The last cell of a solar string gives 5.16 W and 8.79 A, which twelve equal conductors collect from its sunlit front and lead to a ribbon. Each crosses contact pads that lie from 8 to 97 mm inward of the edge of the cell, which is 210 mm wide and 105 mm long, and ends on a ribbon whose front face is level with the cell's; the ribbon is 5 mm wide and starts 2 mm outside that edge, or 8 mm wide and starts 4.5 mm outside, and the same piece serves both. At 72,000,000 a year, it should shade the cell little, disappear in the 0.45 mm of clear film between cell and glass, and last 25 years at -40 to 85 °C.

Shade and resistance pull the diameter opposite ways. At 0.3 mm, twelve wires cover 3.6 mm of the cell's 210 mm, or 1.7%. Over the cell each has 0.0175 x 0.101 / 0.0707 = 0.025 ohm. Its current builds up evenly to 0.73 A, so it loses 0.73² x 0.025 / 3 = 4.4 mW, and twelve lose about 1% of 5.16 W. With 0.02 mm of solder beneath it, the wire leaves 0.13 mm of film under the glass; a 0.4 mm wire would leave 0.03 mm.

Pads and ribbon lie at one level, so a straight piece of round copper wire does the job. It comes solder-coated and is only straightened and cut, to 107.6 mm. It starts 100.6 mm inside the cell's edge, beyond the last pad, and ends 6.95 mm outside it. There it laps the narrow ribbon by 4.95 mm and the wide one by 2.45 mm.

CAD program (OpenSCAD, mm):

```openscad
// Minus wire. From the front of a string's last cell to a ribbon.
// y = 0 lies 0.35 mm outside the cell's edge, and z = 0 in the middle of its thickness; the sunlit front is toward -z.

$fn = 96;

CELL_T = 0.18;
WIRE_D = 0.3;
WIRE_LAP = 101;
SOLDER_T = 0.02;  // on pads that stop 8 short of a cell's edges, so that 10 mm of wire are free to give before the narrow ribbon, and 12.5 before the wide one
WIRE_FRONT = -(CELL_T + WIRE_D) / 2 - SOLDER_T;
LEAD_L = 6.6;  // beyond y = 0, onto a ribbon

translate([0, -WIRE_LAP, WIRE_FRONT])
    rotate([-90, 0, 0])
        cylinder(h = WIRE_LAP + LEAD_L, d = WIRE_D);
```
